- Cools a quadcopter's speed controller from below. 1,500 a year.
- Datum: centre of the board's underside, x right, y to the nose, z up, mm.
- Twelve transistors, 6 x 5 mm and 1 mm high, hang under the board in two rows at x = ±22.4, from y = -20.5 to 20.5.
- Heat: 13 W in a hover, 19 W at rated torque, in air of 35 °C. The propeller discs end 111 mm from the board's centre, so their wash passes outside the sink.
- The board floats on soft grommets, 6.8 mm across, at (±15.25, ±15.25). Nothing may press on them.
- M2 screws can pass the board at (±9.5, 0).
- Motor leads are soldered at x = ±27.3, and their joints stand out below.
- Frame plates and arms lie below z = -5. They leave a gap on each side where |x| is over 17.5 and |y| under |x| - 12.7. Nothing may hang below z = -18.

Under the board, only the two side gaps leave room for deep fins in moving air, so the fins hang there. A comb section extruded in 6063-T6 gives 12 fins, 1 mm thick, at a pitch of 2.4 mm and 12.5 mm deep, ending at z = -16. Sawn to 62 mm, the bar is milled so that fins remain only in the gaps, with slanted inner ends that clear the arms by 1 mm.

On top, two lands 6.4 mm wide and 44 mm long lie under the transistor rows, joined by a 6 mm bridge. The rest of the middle is cut away for the grommets. Outside the lands the plate thins to 1.2 mm, which leaves 2.3 mm for the solder joints.

Two bosses on the bridge touch the board and take the M2 screws. They are milled from the bar, so its base is extruded 3.5 mm thick, up to z = 0. They set a 0.3 mm gap over the transistors, filled with a paste that cures in place, so no spring force reaches the grommets. Black anodising finishes it. I estimate 2.8 K/W for board and sink together in flight, so 71 °C at 13 W and 88 °C at 19 W, still to be tested. That takes about 30 W/m²K over some 120 cm², so air at about 3 m/s. In a hover the wash misses the fins, and with slower air the board gets hotter than 71 °C: about 98 °C at 1 m/s, where 17 W/m²K are left, and in still air well over the 105 °C that its capacitors are rated for. Measure it first in a calm hover low over the ground, without payload and then with full payload, and land at 100 °C.

CAD program (CadQuery, mm):

```python
"""Heat sink. The board's underside is z = 0."""

import cadquery as cq

FET_X = 22.4
FET_H = 1
SINK_W, SINK_L, SINK_UNDER, SINK_EDGE_T = 62, 44, 3.5, 1.2  # a finned sink hangs under the board and touches no frame plate
LAND_W, FILLER_T = 6.4, 0.3  # a land lies under each row of MOSFETs; the filler is bedded wet, so it needs no pressure
BRIDGE_W, BRIDGE_R, SINK_BOSS_X, SINK_BOSS_D = 6, 3.5, 9.5, 4.4  # two M2 screws draw the board on to its bosses, which set that gap
FINS, FIN_T, FIN_PITCH, FIN_H = 12, 1, 2.4, 12.5  # they end at z = -16, 2 above the lowest level allowed
FIN_APEX = 14.2  # their inner ends follow the arms, 1 mm away: the lines of these ends meet at this x
LAND_IN, LAND_OUT, LAND_UNDER = FET_X - LAND_W / 2, FET_X + LAND_W / 2, FET_H + FILLER_T


def pair(point):
    return [(-point[0], point[1]), tuple(point)]


SINK_HOLES = pair((SINK_BOSS_X, 0))


def fin_section(base_top):
    """The comb: x is the craft's y, y the height over the board's underside. The bar is extruded up to 0 and milled down round the bosses."""
    fins = [((i - (FINS - 1) / 2) * FIN_PITCH, -SINK_UNDER - FIN_H / 2) for i in range(FINS)]
    return (
        cq.Sketch()
        .push([(0, (base_top - SINK_UNDER) / 2)])
        .rect(SINK_L, SINK_UNDER + base_top)
        .reset()
        .push(fins)
        .rect(FIN_T, FIN_H)
        .reset()
        .clean()
    )


FIN_ENDS = [(FIN_APEX + SINK_L / 2, SINK_L / 2), (LAND_IN, LAND_IN - FIN_APEX), (LAND_IN, FIN_APEX - LAND_IN), (FIN_APEX + SINK_L / 2, -SINK_L / 2)]

sink = cq.Workplane("YZ").placeSketch(fin_section(-LAND_UNDER)).extrude(SINK_W / 2, both=True)

# the fins stay only in the frame's two side gaps
sink = sink.cut(
    cq.Workplane("XY", origin=(0, 0, -SINK_UNDER))
    .polyline(FIN_ENDS + [(-x, -y) for x, y in FIN_ENDS])
    .close()
    .extrude(-FIN_H)
)

# room for the grommets and the board's taller parts
sink = sink.cut(
    cq.Workplane("XY", origin=(0, 0, -SINK_UNDER))
    .pushPoints([(0, end * (BRIDGE_W + SINK_L) / 2) for end in (-1, 1)])
    .box(2 * LAND_IN, SINK_L, SINK_UNDER, centered=(True, True, False))
    .edges("|Z")
    .fillet(BRIDGE_R)
)

# clear of the motor leads' solder
sink = sink.cut(
    cq.Workplane("XY", origin=(0, 0, SINK_EDGE_T - SINK_UNDER))
    .pushPoints(pair((LAND_OUT + SINK_W / 2, 0)))
    .box(SINK_W, SINK_L, SINK_UNDER, centered=(True, True, False))
)

bosses = cq.Workplane("XY").pushPoints(SINK_HOLES).circle(SINK_BOSS_D / 2).extrude(-SINK_UNDER)
holes = cq.Workplane("XY").pushPoints(SINK_HOLES).circle(1).extrude(-SINK_UNDER)

result = sink.union(bosses).cut(holes)
```
